The stator core of a six-pole, 4,000 rpm servo motor is 60 mm long and has nine wound teeth, the first at 90°, round a rotor 26.2 mm across. Design its sheet, which repeats through the core, some 960,000 a year. Outside, the core is held in an aluminium seat of 47.975 to 48.000 mm that warms by 96 K with it and has a clocking groove 3.2 mm wide, out to 24.75 mm radius, at 120°. Each tooth carries 58 turns of 0.4 mm wire over a 0.5 mm liner, laid by a 1.5 mm needle from the bore, and insulators locate by 1.4 mm pegs at 21.8 mm radius, at 90°, 210° and 330°.

At 4,000 rpm a six-pole field alternates at 200 Hz, which M400-50A in 0.5 mm sheet handles with moderate loss. Close to a million sheets a year justify a progressive die.

The bore is 27 mm, for 0.4 mm of running clearance. Teeth are 4.2 mm wide. The yoke behind them can narrow to 2.2 mm at the slots' corners, since each side carries only a little over half a tooth's flux. Slot mouths are 2 mm, so the needle passes with 0.25 mm a side.

The rim is 48.09 mm, +0.045/−0.035, which gives 0.055 to 0.16 mm of interference. Heating costs 48 x 11e-6 x 96 = 0.05 mm, so the core stays gripped. A nose 3 mm wide and 0.5 mm high runs in the groove and sets the angle.

Three 1.7 mm holes, placed behind teeth, line up the stack and take the pegs.

The model, in build123d:

```python
"""Stator lamination."""

import math
from build123d import *

STATOR_D = 48
SHEET = 0.5
SLOTS, STATOR_BORE, SHRINK_FIT = 9, 27, 0.09
TOOTH_W, SLOT_MOUTH, SLOT_TOP, SLOT_FLOOR, SLOT_R = 4.2, 2, 14.5, 21.4, 1
HALF_PITCH = math.radians(180 / SLOTS)
NOSE_ANGLE = 120
NOSE_W = 3
NOSE_H = 0.55
PEG_HOLE = 1.7
PEG_R = 21.8


def polar(r, degrees):
    return r * math.cos(math.radians(degrees)), r * math.sin(math.radians(degrees))


def outline(corners, plane=Plane.XY):
    """A face through corners (x, y) or (x, y, radius)."""
    area = sum(a[0] * b[1] - b[0] * a[1] for a, b in zip(corners, [*corners[1:], corners[0]]))
    with BuildSketch(plane) as face:
        Polygon(*[c[:2] for c in (corners if area > 0 else corners[::-1])], align=None)
        for x, y, radius in (c for c in corners if len(c) > 2):
            fillet(face.vertices().sort_by_distance((x, y, 0))[0], radius)
    return face.sketch


def mirrored(half):
    """An outline that is symmetric about x, from its half above x."""
    return [*half, *[(x, -y, *rest) for x, y, *rest in half[::-1]]]


TEETH = [90 + k * 360 / SLOTS for k in range(SLOTS)]
SLOT_ANGLES = [a + 180 / SLOTS for a in TEETH]
PEGS = [polar(PEG_R, a) for a in TEETH[::3]]


def slot_half_width(r, lining=0):
    """Half the width of a slot, r along its middle line."""
    return r * math.tan(HALF_PITCH) - (TOOTH_W / 2 + lining) / math.cos(HALF_PITCH)


def slot(lining=0):
    """A slot along +x, with its mouth into the bore."""
    top, floor, radius = SLOT_TOP + lining, SLOT_FLOOR - lining, SLOT_R - lining
    return mirrored([(STATOR_BORE / 2 - 1, SLOT_MOUTH / 2), (top, SLOT_MOUTH / 2), (top, slot_half_width(top, lining), radius), (floor, slot_half_width(floor, lining), radius)])


def stator_rim():
    with BuildSketch() as rim:
        Circle((STATOR_D + SHRINK_FIT) / 2)
        with PolarLocations(STATOR_D / 2, 1, NOSE_ANGLE):
            RectangleRounded(2 * NOSE_H, NOSE_W, SHEET / 2)
    return rim.sketch


with BuildPart() as lamination:
    with BuildSketch():
        add(stator_rim())
        Circle(STATOR_BORE / 2, mode=Mode.SUBTRACT)
        with PolarLocations(0, SLOTS, SLOT_ANGLES[0]):
            add(outline(slot()), mode=Mode.SUBTRACT)
        with Locations(*PEGS):
            Circle(PEG_HOLE / 2, mode=Mode.SUBTRACT)  # line the stack up, and take the insulators' pegs
    extrude(amount=SHEET)

result = lamination.part
```
